In a robot vacuum cleaner's dirt bin, a 1 mm filter sheet needs a frame that keeps it flat and lifts out with it. The frame lies on a ledge inside a waisted rim, 185 x 93 mm at its top, which narrows with 1 degree of draft over the 6.9 mm down to the ledge. The sheet is bonded to its top and the lid comes down to 2.9 mm above the ledge.

Air flows upward. A clogged sheet sees 800 Pa over about 12,500 mm², or 10 N upward. From the robot's centre, y rearward, lid feet hold it down at (±22.5, 18), (±67, 18) and (±22.5, 40). A clean-air shaft passes the frame at the rear; its 1 mm wall, of 38.7 mm radius about (0, 75), ends level with the ledge and must be sealed off from the dirt. 50,000 are needed each year.

A flat grid does this job, moulded in PP, which can be washed with the bin. It is 2 mm thick throughout, so the mould needs no slides, and sheet and frame together take 3 mm under a lid that squeezes them by 0.1 mm.

The outer border is 4 mm wide. It is drawn 0.3 mm a side smaller than the rim's top; the rim's draft takes 0.12 mm of that, which leaves 0.18 mm of play a side at the ledge. A second border, 3.5 mm wide, follows the shaft and lies on its wall, which keeps dirt out of the clean air.

Seven bars, 2 mm wide, run front to rear and one crosses them at y = 18. The bars at ±22.5 and ±67 meet the cross bar under the lid's feet, so the push goes straight into the lid. Between feet, the cross bar carries about 0.8 N at the middle of 45 mm: 9 N mm on a 2 x 2 mm section, or 7 MPa. PP takes that easily.

CAD program (CadQuery, mm):

```python
"""Filter frame, drawn in its place in the robot: z is the height above the ground, and the ledge is at z = 61.6."""

import math
import cadquery as cq

LID_HALF = [(0, -60, -39), (29, -20, 10), (65, 3, 30), (53, 25, 41), (22, 60, 8), (0, 80, -20)]
CRESCENT_HALF = [(0, 75, 37.5), (31, 57, 2), (25.5, 57, 3), (0, 86, -35.5)]
BIN_WALL = 1.2
TRAY = 60.4
FRAME_THICK = 2
FRAME_BARS = (-67, -45, -22.5, 0, 22.5, 45, 67)


def sin(angle):
    return math.sin(math.radians(angle))


def cos(angle):
    return math.cos(math.radians(angle))


def both_sides(half):
    """A symmetric outline from its +x half."""
    return half + [(-x, y, r) for x, y, r in reversed(half) if x]


def arc_angles(outline):
    """For each circle: where the outline's normal points as it arrives, and how far it turns there."""
    normals = []
    for (x0, y0, r0), (x1, y1, r1) in zip(outline, outline[1:] + outline[:1]):
        lean = (r0 - r1) / math.hypot(x1 - x0, y1 - y0)
        normals.append(math.degrees(math.atan2(y1 - y0, x1 - x0) - math.acos(round(lean) if abs(abs(lean) - 1) < 1e-9 else lean)))
    return [(a, (b - a) % 360 if r > 0 else -((a - b) % 360)) for (_, _, r), a, b in zip(outline, normals[-1:] + normals, normals)]


def plan(outline, grow=0):
    """The outline as a plate on the ledge, as thick as the frame, grown outward."""
    arcs = [[(x + (r + grow) * cos(a + turn * k), y + (r + grow) * sin(a + turn * k)) for k in (0, 0.5, 1)]
            for (x, y, r), (a, turn) in zip(outline, arc_angles(outline))]
    plate = cq.Workplane("XY", origin=(0, 0, LEDGE)).moveTo(*arcs[0][0])
    for arc, following in zip(arcs, arcs[1:] + arcs[:1]):
        plate = plate.threePointArc(arc[1], arc[2])
        if math.dist(arc[2], following[0]) > 1e-6:
            plate = plate.lineTo(*following[0])
    return plate.close().extrude(FRAME_THICK)


LID, CRESCENT = map(both_sides, (LID_HALF, CRESCENT_HALF))
LEDGE = TRAY + BIN_WALL
TUB_RIM = -BIN_WALL - 0.1  # outside of the tub's rim, from the lid's outline

edge = TUB_RIM - BIN_WALL - 0.3
x, y, r = CRESCENT_HALF[0]
ledge = cq.Workplane("XY", origin=(0, 0, LEDGE))
frame = (
    ledge.pushPoints([(bar, 20) for bar in FRAME_BARS]).rect(2, 110).extrude(FRAME_THICK)
    .union(ledge.center(0, 18).rect(200, 2).extrude(FRAME_THICK))
    .union(ledge.center(x, y).circle(r + 3.5).extrude(FRAME_THICK))
    .union(plan(LID, edge + 1).cut(plan(LID, edge - 4)))
    .intersect(plan(LID, edge))
    .cut(plan(CRESCENT))
)

result = frame
```
